- Lifts one corner of a 39 g toy quadcopter: 0.096 N in hover.
- Turns anticlockwise seen from above, straight on a motor shaft.
- Datum: the motor can's top face, on the axis. The shaft is 0.8 mm across and stands 4.0 mm out of the can, which does not turn.
- Room: 19.5 mm radius, up to 7.5 mm above the can.
- Motor: 0.70 mN m continuous. Expect about 34,300 rpm in hover and 44,400 rpm at full throttle.
- It may strike curtains, hair or a carpet, also at 0 °C. The user can pull it off and press on a new one.
- Two in each craft, so 400,000 a year.

Lift at this size comes from speed, so the blades must be light and must bend when they strike something. Moulded polypropylene does both, but it must be an impact copolymer: homopolymer turns brittle near 0 °C.

Two blades reach a diameter of 37 mm, 1 mm inside the room all round. Their pitch falls from 40° at the hub to 11° at the tip, because the tip moves faster. They are widest, 7.4 mm, at 11.5 mm radius, and 0.8 mm thick in the middle with 0.5 mm edges.

At 44,400 rpm a blade of 0.066 g, centred 10.3 mm out, pulls with 15 N. Over about 2.4 mm² at the hub that is 6 MPa, well under the material's yield.

The hub is 3.0 mm across. Its blind bore is 3.5 mm deep and bottoms on the shaft's end, which keeps the hub 0.5 mm off the can however hard it is pushed. Three flats in the bore, 0.1 mm tight, grip the shaft.

The part in FreeCAD (millimetres):

```python
"""Propeller B."""

import math
import FreeCAD as App
import Part
from FreeCAD import Vector

RIB_DRAFT = 0.6
MOTOR_Z = 18.8
SHAFT_D = 0.8
SHAFT_OUT = 4.0
PROP_Z, PROP_HUB_D, PROP_HUB_H, PROP_WAIST, PROP_PRESS = 19.3, 3.0, 4.6, 2.6, 0.1
PROP_BORE = MOTOR_Z + SHAFT_OUT - PROP_Z        # blind: it bottoms on the shaft's end, with the hub clear of the can
DIMPLE_D, DIMPLE_DEPTH = 1.0, 0.3
BLADE_T, BLADE_EDGE, CAMBER = 0.8, 0.5, 0.04
BLADE = [(0.6, 1.9, 40, 3.2), (2.5, 3.6, 36, 2.85), (5.0, 5.8, 28, 2.7), (8.0, 7.2, 22, 2.75), (11.5, 7.4, 17, 3.0), (14.5, 6.7, 14, 3.25),
         (16.5, 5.6, 12.5, 3.45), (17.8, 4.0, 11.5, 3.6), (18.45, 2.2, 11, 3.65)]


def lean(height, angle=RIB_DRAFT):
    """How far a face with that draft leans over a height."""
    return abs(height) * math.tan(math.radians(angle))


def turned(profile):
    """A round body from its corners (radius, height)."""
    points = [Vector(r, 0, z) for r, z in profile]
    face = Part.Face(Part.makePolygon(points + points[:1]))
    return face.revolve(Vector(0, 0, 0), Vector(0, 0, 1), 360)


def triangle_prism(inradius, rotation, height):
    """An upright three-sided prism, inradius from its axis to each flat."""
    angles = [math.radians(rotation + a) for a in (0, 120, 240, 0)]
    points = [Vector(2 * inradius * math.cos(a), 2 * inradius * math.sin(a), 0) for a in angles]
    return Part.Face(Part.makePolygon(points)).extrude(Vector(0, 0, height))


def crush_bore(d, press, depth):
    """A six-sided hole for a pin d across. Three flats are tight by press; what is crushed flows into the corners, so the wall is hardly stretched."""
    bore = triangle_prism((d - press) / 2, 0, depth).common(triangle_prism((d + press) / 2, 60, depth))
    return bore.fuse(Part.makeCone(d / 2 + press, 0, d))


def blade_line(row, across, over=0.0):
    """A point of a blade's section: across runs from -1 (trailing edge) to 1 (leading edge), over from -1 (face) to 1 (back)."""
    radius, width, pitch, height = row
    bulge = 1 - across ** 2
    thick = (BLADE_EDGE + (BLADE_T - BLADE_EDGE) * bulge) / math.cos(math.radians(pitch))
    return Vector(radius, across * width / 2, height + across * width / 2 * math.tan(math.radians(pitch)) + CAMBER * width * bulge + over * thick / 2)


def blade_section(row):
    face, back = [[blade_line(row, across, over) for across in (-1, 0, 1)] for over in (-1, 1)]
    return Part.Wire([Part.Arc(*face).toShape(), Part.LineSegment(face[2], back[2]).toShape(),
                      Part.Arc(*back[::-1]).toShape(), Part.LineSegment(back[0], face[0]).toShape()])


def make_propeller_b():
    """Turns anticlockwise, seen from above. Its origin is the middle of the hub's foot, 0.5 mm above the can's top face."""
    hub = PROP_HUB_D / 2
    sections = [blade_section(row) for row in BLADE]
    blade = Part.makeLoft(sections, True, False, False, 8)
    other_blade = blade.rotated(Vector(0, 0, 0), Vector(0, 0, 1), 180)
    body = turned([(0, 0), (hub, 0), (hub, PROP_WAIST), (hub - lean(PROP_HUB_H - PROP_WAIST), PROP_HUB_H - 0.15), (hub - 0.2, PROP_HUB_H), (0, PROP_HUB_H)])
    propeller = body.multiFuse([blade, other_blade]).removeSplitter()
    dimple = Part.makeCone(DIMPLE_D / 2 - lean(DIMPLE_DEPTH, 30), DIMPLE_D / 2, DIMPLE_DEPTH, Vector(0, 0, PROP_HUB_H - DIMPLE_DEPTH))
    return propeller.cut(crush_bore(SHAFT_D, PROP_PRESS, PROP_BORE)).cut(dimple).removeSplitter()


result = make_propeller_b()
Part.show(result)
```
